- Carries a small forward-looking camera on a robot's head, in front of a rear-looking card camera.
- Datum: the card camera's middle, at the top of its body; x to the robot's left, y back, z up.
- Card camera body: 42.8 wide, 9 thick, 10 high, with no holes that can be used.
- Above the body lies its swivel barrel, 17 mm in diameter, along x at z = 11.5. A sensor housing of 16 mm diameter lies across its end at x = 17 and reaches 17 mm forward.
- Front camera: 12 mm square, its back at y = -15, centred at x = -3, z = 11.5. Two ears with 2.4 mm holes, 17 mm apart.
- With its lens it weighs 9 g. It sits 0.6 m up and lands at about 4.2 m/s when the robot topples; stopped within about 10 mm, it loads the mount with about 8 N.
- The front camera must come off for lens changes.
- 3 a year.

The front of the card body is free and faces the way that the camera must look, so the mount is glued there. A bar 38.8 mm wide overlaps it by 7 mm, which gives 272 mm² of bond. A fall sets that height. With an overlap of only 3 mm, 8 N would act 13 mm above the strip's middle, and 104 N mm on a section modulus of 38.8 × 3² / 6 = 58 mm³ would pull at its edge with 1.8 MPa, where I allow glue on PA12 no more than 1 MPa in peel. With 7 mm the arm is 15 mm, and 120 N mm on 38.8 × 7² / 6 = 317 mm³ pull with 0.4 MPa. The bar ends at z = -7, 1.5 mm above the computer's cap, which encloses the lowest 1.5 mm of the card body.

From the bar a plate 22 mm wide rises in front of the swivel barrel. The barrel comes forward to y = -8.5 and the plate's back is at -8.8, so it clears by 0.3 mm and is 6.2 mm thick. At the side it ends at x = 8, 1 mm short of the sensor housing.

Two 1.7 mm pilots, 17 mm apart, take 2.2 mm tapping screws through the camera's ears. The plate's thickness gives them enough thread, and the camera unscrews while the mount stays on. The top corners are rounded to 2 mm.

I print it in PA12 powder: it is light, needs no tooling, and bar and plate come out as one piece.

The part in FreeCAD (millimetres):

```python
"""Camera mount. A bar glued to the card camera's front, with a plate that carries the front camera.
x and y are the brief's; z = 169.5 here is the brief's z = 0, the top of the card camera's body."""

import FreeCAD as App
import Part
from FreeCAD import Vector

TAPPING_PILOT = 1.7


def span(size, middle=0):
    return middle - size / 2, middle + size / 2


PC_H = 122
PC_Z = 37.5
CARD_W = 42.8
CARD_BODY_T = 9
CARD_H = 10
CAMERA_Z = 181
BARREL_D = 17
FRONT_CAMERA = (-3, -15)
FRONT_CAMERA_EARS = 8.5
Y = Vector(0, 1, 0)

PC_TOP = PC_Z + PC_H


def block(x, y, z):
    return Part.makeBox(x[1] - x[0], y[1] - y[0], z[1] - z[0], Vector(x[0], y[0], z[0]))


x, y = FRONT_CAMERA
low, high = PC_TOP + CARD_H - 7, PC_TOP + CARD_H + 2.5  # 7 of overlap keeps the glue's peel low in a fall, and clears the computer's cap by 1.5
top = CAMERA_Z + 4

bar = block(span(CARD_W - 4), (y, -CARD_BODY_T / 2), (low, high))
plate = block(span(2 * FRONT_CAMERA_EARS + 5, x), (y, -BARREL_D / 2 - 0.3), (high, top))
part = bar.fuse(plate).removeSplitter()

# the plate's two top corners
corners = [
    e for e in part.Edges
    if abs(e.CenterOfMass.z - top) < 1e-4 and abs(e.Vertexes[0].X - e.Vertexes[-1].X) < 1e-4
]
part = part.makeFillet(2, corners)

holes = [
    Part.makeCylinder(TAPPING_PILOT / 2, 7, Vector(u, y, CAMERA_Z), Y)
    for u in span(2 * FRONT_CAMERA_EARS, x)
]
result = part.cut(holes)
Part.show(result)
```
